Low in the cylindrical body of a hobby robot, a hoop has to keep ten uprights and two inner walls in place and back the skin at a radius of 226 mm; its underside is 118 mm above the body's lower end. The uprights are 12 mm thick, reach from 193 to 226 mm from the body's axis, and stand at 37, 67, 113, 137 and 166 degrees to each side of the back door's middle, each with a notch 12.2 mm high and 15 mm deep in its outer edge; the walls' outer faces are 175 mm from the axis, and the doorway between the first two uprights must stay open. One is made a year for dry indoor use, and leg loads pass it by, so it sees only handling and hands on the skin.

A single piece keeps all ten uprights at their angles without a jig, so I rout the hoop whole from 12 mm plywood, the height of the uprights' notches.

It is 33 mm wide, like the uprights. Each of them has lost its outer 15 mm, so the hoop is notched 18 mm from inside, and the two notch floors meet at a radius of 211 mm. At the notch corners about 14 × 12 mm is left outside each upright, the weakest section, but enough for handling once the joint is glued. Notches are 12.2 mm wide with dog-bones in their corners.

At the sides the hoop is filled inward to flats 175 mm from the axis, about 135 mm long between the notches, which give the walls a glue face.

It stops at the doorway, flush with the inner faces of the first two uprights. There the notches become open corners, so nothing stands into the opening.

CAD program (CadQuery, mm):

```python
"""Lower ring. The origin is on the body's axis at the ring's underside, 118 mm above the body's lower end; z points up, y to the middle of the back door."""

import math
import cadquery as cq

BODY_R = 226
PLATE_T = 18
RIB_T = 12
RIB_DEPTH = 33
RIB_R = BODY_R - RIB_DEPTH
LAP = 15  # depth of a rib's half lap
PLAY = 0.2  # in glued wood joints
RELIEF_R = 3.1  # dog-bones in the corners of laps
DOOR_RIB, SIDE_RIB, SHORT_RIB, FRONT_RIB = 37, 67, 113, 137
VENT_RIB = 166
SIDE_Y = 157


def polar(r, angle):
    """A place on a plate or ring."""
    return r * math.sin(math.radians(angle)), r * math.cos(math.radians(angle))


def turned(point, angle):
    """A place that is given across and along the radius at this angle."""
    (u, v), (s, c) = point, polar(1, angle)
    return u * c + v * s, v * c - u * s


def both(*angles):
    return [side * a for a in angles for side in (-1, 1)]


def lap(width, depth):
    """A notch whose floor lies on y = 0 and which opens toward +y, with dog-bones."""
    inset = RELIEF_R / math.sqrt(2) - 0.05
    reliefs = (
        cq.Workplane("XY")
        .pushPoints([(inset - width / 2, inset), (width / 2 - inset, inset)])
        .circle(RELIEF_R)
        .extrude(RIB_T)
    )
    return cq.Workplane("XY").box(width, depth, RIB_T, centered=(True, False, False)).union(reliefs)


def sector(start, end, inset):
    """All that lies between the radii at two angles, less an inset from each."""
    half = (end - start) / 2
    apex = cq.Vector(*polar(inset / math.sin(math.radians(half)), start + half))
    rim = [apex + cq.Vector(*polar(2 * BODY_R, a)) for a in (end, start + half, start)]
    return cq.Workplane("XY").polyline([apex, *rim]).close().extrude(RIB_T)


start = DOOR_RIB
end = 360 - DOOR_RIB
between = both(SIDE_RIB, SHORT_RIB, FRONT_RIB, VENT_RIB)

side_fill = (  # filled out to the side plates
    cq.Workplane("XY")
    .rarray(2 * (SIDE_Y + PLATE_T + RIB_DEPTH / 2), 1, 2, 1)
    .rect(RIB_DEPTH, 2 * polar(RIB_R, SIDE_RIB)[1])
    .extrude(RIB_T)
)

piece = (
    cq.Workplane("XY")
    .circle(BODY_R)
    .circle(RIB_R)
    .extrude(RIB_T)
    .union(side_fill)
    .cut(sector(end - 360, start, RIB_T / 2))
)

for angle, past in ((start, -RIB_T), (end, RIB_T), *[(a, 0) for a in between]):
    notch = (
        lap(RIB_T + PLAY + abs(past), RIB_DEPTH)
        .rotate((0, 0, 0), (0, 0, 1), 180 - angle)
        .translate((*turned((past / 2, BODY_R - LAP), angle), 0))
    )
    piece = piece.cut(notch)

result = piece
```
